- Leads hot compressed air, at 2.5 bar, from a diesel's turbocharger to its charge-air cooler.
- Datum: the middle of the cooler stub's mouth; x toward the engine, y to the far side, z up.
- The compressor's mouth is at (1331, −60, −506) and faces up.
- At each mouth a hump hose bridges a 16 mm gap and covers 49 mm of pipe. The first 20 mm is a separate steel end, 101.6 mm outside and 93.6 mm inside.
- Pressure tries to push both joints apart. The compressor's has no tie. At the cooler's, a tie link across the hose bolts to a 20 mm boss on the pipe at x = 95, on its +y side; the link lies 74 mm from the pipe's axis.
- A hot exhaust, 139 mm across, rises at x = 935, y = 120.
- The engine moves on rubber mounts; the cooler does not.
- 400 a year.

The pipe joins a fixed cooler to a moving engine, and the air in it pushes at each joint with 0.25 × π / 4 × 101.6² = 2,000 N.

It is one mandrel-bent S235 tube, 101.6 × 4 mm like its ends and about 1.5 m long, coated with a heat-resistant silicone powder. Common polyester powder would not last: with an inlet at 25 °C and a compressor of 75% efficiency, the air heats by 298 × (3.5^0.286 − 1) / 0.75 = 170 °C, to about 200 °C. Pressure stresses the wall to only 0.25 × 46.8 / 4 = 3 MPa. Each tie link pulls beside the axis and bends the tube by about 2,000 × 76 N mm, or 5 MPa.

A 20 mm hole is pierced for each link's boss, which is welded into it. Each hole starts 20 mm beyond its hose.

Three bends share a 150 mm radius. Two of 46° bring the pipe down by 289 mm and in by 60 mm, and the last turns it down to the compressor. At that height 31 mm of straight tube remains above the turned end, and the hose needs 29 mm. The run passes the exhaust with 60 mm between their faces.

The tube weighs about 15 kg and has no bracket; hoses and links carry it, which is to be tested.

The compressor joint needs a tie of its own. The air lifts the pipe there with 2,000 N against a weight of 150 N; the cooler's link alone would let it swing up about its bolts, and a hump hose stretches rather than ties. So a second boss stands on the outside of the last bend, 95 mm above the compressor's mouth, and a 25 × 5 mm steel link runs from it down across the hose. A single link on the pipe's flank would roll it. Here the pull is offset along the pipe's length, and leaves only (2,000 × 76 − 150 × 670) / 1,390 = 37 N to hold at the cooler.

That takes one more boss and link like the cooler's, with holes 185 mm apart. The engine's supplier is asked for the other end: an M8 boss on the compressor's neck, 90 mm below its mouth, facing +x with its face 74 mm from the neck's axis, to carry 2,000 N. The joint is held only once that boss is there.

The part in OpenSCAD (millimetres):

```openscad
// Hot air pipe.
// Drawn in the generator set's frame: the brief's datum lies at [-245, 560, 1861], and the axes point the same way.

$fn = 96;
eps = 0.01;

FAN_Z = 1162;
COOLER = [0, 0, FAN_Z];
AIR_D = 101.6;
AIR_WALL = 4;
AIR_PORT = [560, 699];
AIR_STUB_END = -245;
JOINT_GAP = 16;
PIPE_END_L = 20;  // a turned end carries the bead of each pipe; it is butt welded on and the seam dressed
LINK_X = [-335, -150];
LINK_BOSS_D = 20;
SHAFT_Z = 715;
ENGINE = [0, 0, SHAFT_Z];
COMPRESSOR_OUT = [1086, 500, 640];

HOT_AIR = [
    COOLER + [AIR_STUB_END + JOINT_GAP, AIR_PORT[0], AIR_PORT[1]],
    COOLER + [335, AIR_PORT[0], AIR_PORT[1]],
    [620, COMPRESSOR_OUT.y, 1572],
    [COMPRESSOR_OUT.x, COMPRESSOR_OUT.y, 1572],
    ENGINE + COMPRESSOR_OUT + [0, 0, JOINT_GAP]
];
AIR_BEND = 150;
HOT_LINK = COOLER + [LINK_X[1], AIR_PORT[0], AIR_PORT[1]];
COMPRESSOR_LINK = ENGINE + COMPRESSOR_OUT + [0, 0, LINK_X[1] - AIR_STUB_END];  // as far from the compressor's mouth as the other is from the cooler's

function unit(v) = v / norm(v);

// An arc of radius r in the corner p, as [point, direction] stations.
function corner_arc(before, p, after, r) =
    let (
        a = unit(before - p),
        b = unit(after - p),
        half = acos(a * b) / 2,
        centre = p + unit(a + b) * r / sin(half),
        inward = unit(centre - p - a * r / tan(half)),
        turn = 180 - 2 * half,
        steps = ceil(turn * $fn / 360)
    )
    [for (k = [0 : steps])
        let (t = turn * k / steps)
        [centre + r * (sin(t) * -a - cos(t) * inward), cos(t) * -a + sin(t) * inward]];

// Straights through the points, with an arc of the given radius in each corner.
function bent_line(points, r) =
    let (last = len(points) - 1)
    concat(
        [[points[0], unit(points[1] - points[0])]],
        [for (k = [1 : last - 1])
            each corner_arc(points[k - 1], points[k], points[k + 1], r)],
        [[points[last], unit(points[last] - points[last - 1])]]
    );

// The normal n carried along the stations without twist.
function normals(stations, n, i = 0) =
    i == len(stations) ? [] :
    let (
        t0 = stations[max(i - 1, 0)][1],
        t1 = stations[i][1],
        m = n - (t0 + t1) * ((n * t1) / (1 + t0 * t1))
    )
    concat([m], normals(stations, m, i + 1));

// A rod through the points, with bends of one radius.
module piped(points, d, bend) {
    stations = bent_line(points, bend);
    t = stations[0][1];
    across = normals(stations, unit(cross(t, abs(t.z) < 0.9 ? [0, 0, 1] : [1, 0, 0])));
    n = $fn;
    end = (len(stations) - 1) * n;

    polyhedron(
        points = [
            for (i = [0 : len(stations) - 1])
                let (u = across[i], v = cross(stations[i][1], u))
                for (j = [0 : n - 1])
                    stations[i][0] + d / 2 * (cos(360 * j / n) * u + sin(360 * j / n) * v)
        ],
        faces = concat(
            [for (j = [1 : n - 2]) [0, j, j + 1]],
            [for (i = [0 : len(stations) - 2], j = [0 : n - 1])
                let (a = i * n + j, b = i * n + (j + 1) % n)
                each [[a, a + n, b + n], [a, b + n, b]]],
            [for (j = [1 : n - 2]) [end, end + j + 1, end + j]]
        ),
        convexity = 6
    );
}

// The bent tube of a pipe, between its two welded ends.
function between_ends(way, end_l = PIPE_END_L) =
    let (last = len(way) - 1)
    concat(
        [way[0] + unit(way[1] - way[0]) * end_l],
        [for (k = [1 : last - 1]) way[k]],
        [way[last] + unit(way[last - 1] - way[last]) * end_l]
    );

difference() {
    piped(between_ends(HOT_AIR), AIR_D, AIR_BEND);
    piped(between_ends(HOT_AIR, PIPE_END_L - eps), AIR_D - 2 * AIR_WALL, AIR_BEND);
    translate(HOT_LINK)
        rotate([-90, 0, 0])
            cylinder(d = LINK_BOSS_D, h = AIR_D);
    translate(COMPRESSOR_LINK)  // through the outside of the last bend
        rotate([0, 90, 0])
            cylinder(d = LINK_BOSS_D, h = AIR_D);
}
```
